The auger of a sludge-collecting head turns under a rolled steel hood. At each end a removable disc closes the hood and carries the auger's bearing. Between hood and disc there has to be a stiff, true seat. There are two to a head, 24 a year.

From the auger's axis:
- The hood's shell runs from radius 93 to 96 and covers 190 degrees. Its end is cut square.
- The disc is 196 across and 8 thick. It has a centring rib 139.9 across and 2 high, and M6 x 16 screws.
- At one end a rotating collar 130 across reaches into the seat.
- The disc passes on the auger motor's reaction, 190 Nm at worst.
- The two seats must be in line after the head is welded.
- The disc comes off on site. Sludge, sand and water.

Welding the hood distorts whatever is attached to it, so the seat needs metal to spare. The ring is laser-cut thick from stainless 316 and welded to the hood's end. Both rings are then faced to 10 mm, drilled and bored in line in one setting, and tapped.

The 140 bore takes the disc's rib with 0.1 of play and clears the rotating collar by 5 all round. The outside is 196, flush with the disc and 2 beyond the hood, which leaves a step for the weld.

Six M6 threads lie on a 168 circle, in the middle of the 28 mm wide land. The screws reach 8 into the 10 mm. At 190 Nm each sees 190 / 0.084 / 6 = 377 N across it, which the clamped joint holds by friction.

The part in FreeCAD (millimetres):

```python
"""End ring."""

import math
import FreeCAD as App
import Part
from FreeCAD import Vector

DISC_D = 196
DISC_PCD = 168
DISC_SCREW_ANGLE = 5
RING_T = 10
RING_BORE = 140


def polar(r, angle, centre=(0, 0)):
    return centre[0] + r * math.cos(math.radians(angle)), centre[1] + r * math.sin(math.radians(angle))


def bolt_circle(pcd, count, start):
    return [polar(pcd / 2, start + 360 * k / count) for k in range(count)]


DISC_SPOTS = bolt_circle(DISC_PCD, 6, DISC_SCREW_ANGLE)

ring = Part.makeCylinder(DISC_D / 2, RING_T)
ring = ring.cut(Part.makeCylinder(RING_BORE / 2, RING_T))
for x, y in DISC_SPOTS:
    ring = ring.cut(Part.makeCylinder(3, RING_T, Vector(x, y, 0)))

result = ring
Part.show(result)
```
